- The post joins the lower and upper side rails of a field rover's welded steel frame, near the battery bay, so that the two rails bend together.
- Datum: top face of the lower rail, height 0.
- Upper rail: its underside is at height 194 mm. Both rails are 25 mm wide, mild steel, with their outer faces in one upright plane.
- Side wall: a 2 mm sheet lies flat on that outer plane, and is held to the post by one 4.8 mm blind rivet at height 97 mm.
- Load: 1,200 N straight down at worst, from the deck and its instruments on a bump, plus frame vibration.
- Environment: inside a closed body, some damp.
- Four are needed a year.

Strength hardly matters here. A 25 x 25 x 1.6 mm tube has about 136 mm² left at its rivet hole, so 1,200 N gives under 10 MPa. What sets the section is the fit. At 25 mm wide the post covers the rails' full width and can be welded all round, and its outer face comes flush with theirs, so the side wall lies flat on all three once the welds across that face are ground level.

S235 tube is sawn square to 194 mm, welded at both ends and painted with the frame. It has two holes. One, of 5 mm, is at mid-height in the outer wall for the skin's rivet. That hole is drilled through the side wall's own hole after welding, so weld shrinkage can't put the two out of line. The other is a 4 mm breather hole in the opposite wall, 50 mm above the lower end and drilled before welding. Without it, with both ends welded shut and the rivet's hole not yet drilled, the hot air inside could only blow out through the last of the weld.

The part in OpenSCAD (millimetres):

```openscad
// Middle post.
//
// It lies along x with its middle at the origin: +x is up, the lower rail's top face is at x = -97, and the side wall is on the -y side.

$fn = 96;

TUBE = 25;  // steel frame
TUBE_WALL = 1.6;
TUBE_R = 3;
FRAME_BOTTOM = 255;
FRAME_TOP = 499;
POST_L = FRAME_TOP - FRAME_BOTTOM - 2 * TUBE;
BREATHER_HOLE = 4;  // a closed tube breathes while it is welded
RIVET_HOLE = 5;

module rounded_square(size, r) {
    offset(r = r) square(size - 2 * r, center = true);
}

// A hole through one wall; side is -1 for the outer wall, 1 for the inner.
module wall_hole(side, along, d) {
    translate([along, side * TUBE / 2, 0])
        rotate([90, 0, 0])
            cylinder(h = 4 * TUBE_WALL, d = d, center = true);
}

difference() {
    rotate([90, 0, 90])
        linear_extrude(height = POST_L, center = true)
            difference() {
                rounded_square(TUBE, TUBE_R);
                rounded_square(TUBE - 2 * TUBE_WALL, TUBE_R - TUBE_WALL);
            }
    wall_hole(-1, 0, RIVET_HOLE);
    wall_hole(1, 50 - POST_L / 2, BREATHER_HOLE);  // the breather is drilled before welding
}
```
